A six-legged toy runs on turning legs, one at each end of three axles. This one goes on the right end of the front and rear axles.
1. The steel axle is 1.5 mm across and ends 16.1 mm from the toy's middle plane. It is knurled, with ring grooves 1.3 mm across at 0.9 and 1.7 mm from its end.
2. The chassis' bearing boss ends 10.7 mm from the middle plane. The leg sets the axle's end float, 0.2 mm on this side.
3. The belly hangs 7.15 mm below the axle and must clear a flat floor at every angle.
4. A longer leg turns on an axle 16.8 mm away, further out. Stay within 20.5 mm of the middle plane.
5. It turns both ways at 360 rpm. A hand on the toy can put 20 N on one foot.
6. It should look like an insect's legs. A million are needed a year.

Three hooked spokes on one hub give the look of legs and the motion of a wheel. Polycarbonate is tough enough for feet that get pressed and dropped, and a million a year calls for injection moulding.

The feet reach 9.2 mm. With point feet the axle would sink to 9.2 x cos 60° = 4.6 mm and the belly would drag. Each foot is therefore an arc of about 56 degrees, which with the shoulder behind it keeps the axle near 7.95 mm at its lowest.

The spokes splay outward by about 5 mm at the feet, for a wider stance. They are thickened by up to 1.1 mm on the inner edge of the hook's bend, where a load on the toe bends them.

The hub is 6.6 mm across and starts 10.9 mm from the middle plane, 0.2 mm off the boss. Its blind bore is 1.49 mm and its floor stops on the axle's end, so pressing it home sets the float without shims. The plastic closes into the grooves.

The part in CadQuery (millimetres):

```python
"""Right end leg. Its axis is z, which runs outward; z = 0, where the spokes leave the hub, is 14.1 mm from the toy's middle plane."""

import math
import cadquery as cq

DRAFT = 1
FLOAT = 0.2  # the axle's end float on this side; the floor of the blind bore, which stops on the axle's end, sets it
PRESS = 0.01
LEAD_IN = 0.2
HUB_D, HUB_END_D, HUB_END = 6.6, 4.4, 3
BLEND_Z, BLEND_D = -0.9, 8.6  # where the hub begins to flare into the spokes, and its width between them
END_LEG_X = 14.1
BORE_END = 2
SPOKES = 3
SPLAY = [(3, 1.2, 2.6), (6, 2.5, 2.1), (9, 4.85, 1.9)]  # radius, height of the dished middle surface, thickness along the axle
FULLNESS = 3  # of a spoke's section: 2 is an ellipse
END_SPOKE = [(2.5, -88, 2.5, 25), (4.5, -76, 3.8, 9), (6.7, -60, 4.8, 3), (8.4, -43, 5.6, 2), (9.15, -26, 6.2, 5), (9.2, -8, 6.7, 12), (9.2, 11, 7.2, 21), (9.2, 30, 7.6, 30)]
CROOK_SWELL, CROOK_ROW, CROOK_SPREAD = 1.1, 3.5, 2.5  # the inner edge is so much thicker at the hook's bend, fading over so many rows: a toe bears 20 N
TOE = 0.75  # the last section's share of the full one
AXLE_D = 1.5
BOSS_X = 10.7


def polar(radius, angle):
    return cq.Vector(radius * math.cos(math.radians(angle)), radius * math.sin(math.radians(angle)), 0)


def taper(d, length):
    """The radius to which a diameter has narrowed by its draft over that length."""
    return d / 2 - length * math.tan(math.radians(DRAFT))


def splay(radius):
    """Height of a leg's middle surface and its thickness at that radius, on parabolas through SPLAY."""
    weights = [math.prod((radius - other[0]) / (row[0] - other[0]) for other in SPLAY if other is not row) for row in SPLAY]
    return [sum(w * row[k] for w, row in zip(weights, SPLAY)) for k in (1, 2)]


def spoke(rows, hand, sections=22, points=20):
    """A spoke with its hooked foot, lofted through rounded sections that lie on the dished surface."""
    steps = list(range(len(rows)))
    outer, inner = (cq.Edge.makeSpline([polar(row[k], hand * row[k + 1]) for row in rows], parameters=steps) for k in (0, 2))
    wires = []
    for k in range(sections):
        row = steps[-1] * k / (sections - 1)
        a, b = (edge.positionAt(row, mode="parameter") for edge in (outer, inner))
        swell = CROOK_SWELL * math.exp(-((row - CROOK_ROW) / CROOK_SPREAD) ** 2)
        share = TOE if k == sections - 1 else 1
        ring = []
        for turn in (polar(1, 90 + 360 * j / points) for j in range(points)):
            fullness = share / (abs(turn.x) ** FULLNESS + abs(turn.y) ** FULLNESS) ** (1 / FULLNESS)
            spot = (a + b) * 0.5 + (a - b) * (0.5 * turn.x * fullness)
            height, thickness = splay(max(spot.Length, SPLAY[0][0]))
            thickness += swell * (1 - turn.x * fullness) / 2
            ring.append(spot + cq.Vector(0, 0, height + thickness / 2 * turn.y * fullness))
        wires.append(cq.Wire.assembleEdges([cq.Edge.makeSpline(ring + ring[:1], parameters=list(range(points + 1)))]))
    return cq.Solid.makeLoft(wires)


def wheel_leg(rows, hand, hub_length):
    widest = splay(BLEND_D / 2)[0]
    bore = (AXLE_D - PRESS) / 2

    # the hub's shoulder is an arc that leaves its flat end without a corner
    reach, drop = (BLEND_D - HUB_END_D) / 2, HUB_END - widest
    radius = (reach**2 + drop**2) / (2 * drop)
    half = math.atan2(drop, reach)
    shoulder = (HUB_END_D / 2 + radius * math.sin(half), HUB_END - radius * (1 - math.cos(half)))

    # hub, with a blind bore whose floor stops on the axle's end
    hub = (
        cq.Workplane("XZ")
        .moveTo(HUB_END_D / 2, HUB_END)
        .lineTo(0, HUB_END)
        .lineTo(0, BORE_END)
        .lineTo(bore, BORE_END)
        .lineTo(bore, LEAD_IN - hub_length)
        .lineTo(bore + LEAD_IN, -hub_length)
        .lineTo(taper(HUB_D, hub_length + BLEND_Z), -hub_length)
        .lineTo(HUB_D / 2, BLEND_Z)
        .tangentArcPoint((BLEND_D / 2, widest), relative=False)
        .threePointArc(shoulder, (HUB_END_D / 2, HUB_END))
        .close()
        .revolve(360, (0, 0, 0), (0, 1, 0))
    )
    one = spoke(rows, hand)
    spokes = cq.Workplane("XY").polarArray(0, 0, 360, SPOKES).eachpoint(lambda loc: one.moved(loc))
    return hub.union(spokes)


result = wheel_leg(END_SPOKE, -1, END_LEG_X - BOSS_X - FLOAT)
```
